A drone's arm folds by hand through 90° about an upright axis, on two separate short pivots, one above the arm's centre line and one below, because cables pass between them. Measured from that centre line, each fork cheek runs from 12.05 to 22 mm and has an 8 H7 hole; inside it, the arm's ear carries a dry bush of 8 mm bore from 6 to 12 mm. The space within 6 mm of the centre line belongs to the cables. The cheek has an M3 thread 7 mm from the axis. Full thrust loads each pivot with 4.7 kN in shear at the ear's face. Dust and showers reach the hinge, which dealers must be able to take apart. Yearly need: 960 pivots.

The pivot must go in from outside, stop short of the cables and come out again for repair. I make a headed pin, 7.97 mm in diameter, a slip fit in the 8 H7 hole. Its shank is 15.5 mm long and ends 6.5 mm from the centre line, so it stays 0.5 mm clear of the cable space and, less its chamfer, bears on 5 mm of the bush.

In shear it sees 4,700 / 49.9 = 94 MPa. The load sits in the middle of those 5 mm, 2.55 mm from the cheek, and bends the shank at the cheek's face with 4,700 x 2.55 / 49.7 = 241 MPa. On the bush the pressure is 4,700 / (7.97 x 5) = 118 MPa, so the bush, good for about 250 MPa at rest, sets the size rather than the steel, provided that the pin is hardened: soft 420 yields at about 345 MPa, at 50 HRC above 1,300 MPa. Stainless 420 suits a pivot that gets wet, and it too resists rust best when hard.

The head is 20 mm across and 2 mm thick. A 3.4 mm hole, 7 mm off centre, takes a screw into the cheek, which keeps the pin from coming out and from turning. The head is just wide enough to carry that screw's head.

The pin is turned and parted from bar, drilled in a jig, hardened in vacuum and tempered to about 50 HRC, tumbled and passivated.

The part in CadQuery (millimetres):

```python
"""Fold pin. A slip fit in the fork's cheek; a screw through its head keeps it in and from turning.

z = 0 is the head's underside, which lies on the cheek 22 mm from the arm's centre line; the shank points to -z, toward that line.
"""

import cadquery as cq

LEAD_IN = 0.5
CLEAR = {3: 3.4, 4: 4.5, 5: 5.5}  # clearance holes
PIN_D, PIN_PLAY, PIN_L, PIN_HEAD, KEEPER_AT = 8, 0.03, 15.5, (20, 2), 7  # one pin above the leads and one below, on the arm's axis


def lathe(profile):
    """A piece turned about z, from (diameter, z)."""
    return cq.Workplane("XZ").polyline([(d / 2, z) for d, z in profile]).close().revolve(360, (0, 0, 0), (0, 1, 0))


PIN_PROFILE = [(PIN_D - PIN_PLAY - 2 * LEAD_IN, -PIN_L), (PIN_D - PIN_PLAY, LEAD_IN - PIN_L), (PIN_D - PIN_PLAY, 0), (PIN_HEAD[0], 0), PIN_HEAD]

pin = (
    lathe([(0, -PIN_L), *PIN_PROFILE, (0, PIN_HEAD[1])])
    .faces(">Z")
    .workplane(origin=(KEEPER_AT, 0, 0))
    .hole(CLEAR[3])
)

result = pin
```
